This is the larger half of the vacuum wall around the arc in a 12 kV interrupter. Stations run along the axis from the closed contact faces, positive toward the moving end.

- At +44 mm its neck, 93 mm outside, stands in a register 93.2 mm wide and 0.5 mm deep.
- At -15 mm it meets the other half, 138 mm outside, which has a socket 135.5 mm wide and 4 mm deep.
- The moving contact, 64 mm across, reaches +32 mm when shut and travels 15 mm further out. Keep at least 30 mm from it around the gap and 10 mm at the neck.
- Air presses from outside at 1 bar. Metal vapour from a 31.5 kA arc condenses on the inside.
- It must survive a vacuum furnace near 800 °C.
- Room: 155 mm diameter.
- 6,000 a year.

The wall has to catch hot vapour, spread the heat and stay gas-free, so it is oxygen-free copper. At this volume it is blanked and deep drawn, and only the ends are turned.

The wall is 2.5 mm: hoop stress is 0.1 x 69 / 2.5 = 2.8 MPa, low even for annealed copper. The 133 mm bore leaves 34.5 mm round the contact, and the neck's 88 mm bore leaves 12 mm. A sloping shoulder joins barrel and neck; its bends have 5 mm on their tight side, two thicknesses, so the sheet draws without tearing.

The seam end carries a spigot of 135.3 mm, 3.8 mm long. It has 0.1 mm of play all round for the filler and ends 0.2 mm short of the socket's floor, so the outer faces meet first. A 0.5 mm chamfer leads it in. The neck ends straight, to stand square in its register.

CAD program (OpenSCAD, mm):

```openscad
// Chamber body.

$fn = 256;

BRAZE = 0.2;  // play of a brazed spigot, on its diameter
EDGE = 0.5;  // usual chamfer
CHAMBER_D = 138;
CHAMBER_R = 5;
CHAMBER_T = 2.5;
BARREL_Z = 31;
SHOULDER_Z = 37.5;
NECK_Z = 44;
NECK_D = 93;
SEAM_X = 15;
SEAM_EDGE = 0.3;
REBATE_D = CHAMBER_D - CHAMBER_T;
REBATE_L = 4;

function arc(centre, r, from, to, steps = 24) =
    [for (i = [0 : steps])
        let (a = from + (to - from) * i / steps)
        centre + r * [cos(a), sin(a)]];

// The line of the shell from the neck to the barrel, inset from its outside.
function chamber_form(inset) =
    let (
        turn = 90 - atan2(SHOULDER_Z - BARREL_Z, (CHAMBER_D - NECK_D) / 2),
        neck_r = CHAMBER_R,
        barrel_r = CHAMBER_R + CHAMBER_T,
        neck_c = [NECK_D / 2 + neck_r, SHOULDER_Z + neck_r * tan(turn / 2)],
        barrel_c = [CHAMBER_D / 2 - barrel_r, BARREL_Z - barrel_r * tan(turn / 2)]
    )
    concat(
        [[NECK_D / 2 - inset, NECK_Z]],
        arc(neck_c, neck_r + inset, 180, 180 + turn),
        arc(barrel_c, barrel_r - inset, turn, 0)
    );

function reversed(points) = [for (i = [len(points) - 1 : -1 : 0]) points[i]];

module body() {
    rim_r = CHAMBER_D / 2;
    spigot_r = (REBATE_D - BRAZE) / 2;
    spigot_z = -SEAM_X - (REBATE_L - BRAZE);

    rotate_extrude()
        polygon(concat(
            chamber_form(0),
            [
                [rim_r, -SEAM_X + SEAM_EDGE],
                [rim_r - SEAM_EDGE, -SEAM_X],
                // spigot
                [spigot_r, -SEAM_X],
                [spigot_r, spigot_z + EDGE],
                [spigot_r - EDGE, spigot_z],
                [rim_r - CHAMBER_T, spigot_z]
            ],
            reversed(chamber_form(CHAMBER_T))
        ));
}

body();
```
